- Carries name and type on the roof of a small plastic servo case, as large as the roof allows.
- Datum: middle of the case, x toward the output shaft.
- Flat roof: x −14.3 to 11.2, y ±10.3, with slightly rounded edges.
- Three round bosses stand on it: 12.9 mm across at (11.3, 0), 4.1 mm at (−10.5, 0) and 3.9 mm at (−4.49, 3.68).
- The roof can be recessed to suit the label, by up to 0.2 mm.
- Fingers, track dust and 0 to 60 °C.
- Stuck on last, by hand; 20,000 a year.

The largest clear area lies on the −y side of the bosses, so the label fills x −13.1 to 10.1 and y −9.1 to 1.3. That keeps it at least 1.1 mm from the ends of the flat roof.

One corner is stepped back round the 4.1 mm boss, with 0.35 mm to spare at the closest point. A 7.4 mm radius follows the large boss and leaves about 0.95 mm. The straight upper edge passes the third boss with 0.4 mm. This outline fits only one way round, which helps the person who sticks it on.

It is self-adhesive PET film, 0.15 mm thick, which can lie flush in the recess. A steel-rule die cuts any outline at the same cost, so the steps are free. The two corners on the −y side have a 1 mm radius. Those at the step and at the large boss are sharp, and would lift first if the film stood proud.

The model, in build123d:

```python
"""Label."""

from build123d import *

OUTPUT_X = 11.3
LABEL_X0, LABEL_X1, LABEL_Y0, LABEL_Y1 = -13.1, 10.1, -9.1, 1.3
LABEL_STEP_X, LABEL_STEP_Y = -7.9, -2.4
LABEL_RING_R, LABEL_CORNER_R = 7.4, 1
LABEL_THICK = 0.15
OUTPUT_AT = (OUTPUT_X, 0)


def level(z):
    return Plane.XY.offset(z)


def label_outline(z, margin=0.0):
    with BuildSketch(level(z)) as label:
        with Locations((LABEL_X0 - margin, LABEL_Y0 - margin)):
            RectangleRounded(LABEL_X1 - LABEL_X0 + 2 * margin, LABEL_Y1 - LABEL_Y0 + 2 * margin, LABEL_CORNER_R + margin, align=Align.MIN)
        with Locations((LABEL_STEP_X - margin, LABEL_STEP_Y + margin)):
            RectangleRounded(12, 12, -LABEL_STEP_Y - margin, align=(Align.MAX, Align.MIN), mode=Mode.SUBTRACT)
        with Locations(OUTPUT_AT):
            Circle(LABEL_RING_R - margin, mode=Mode.SUBTRACT)
    return label.sketch


with BuildPart() as label:
    extrude(label_outline(0), LABEL_THICK)

result = label.part
```
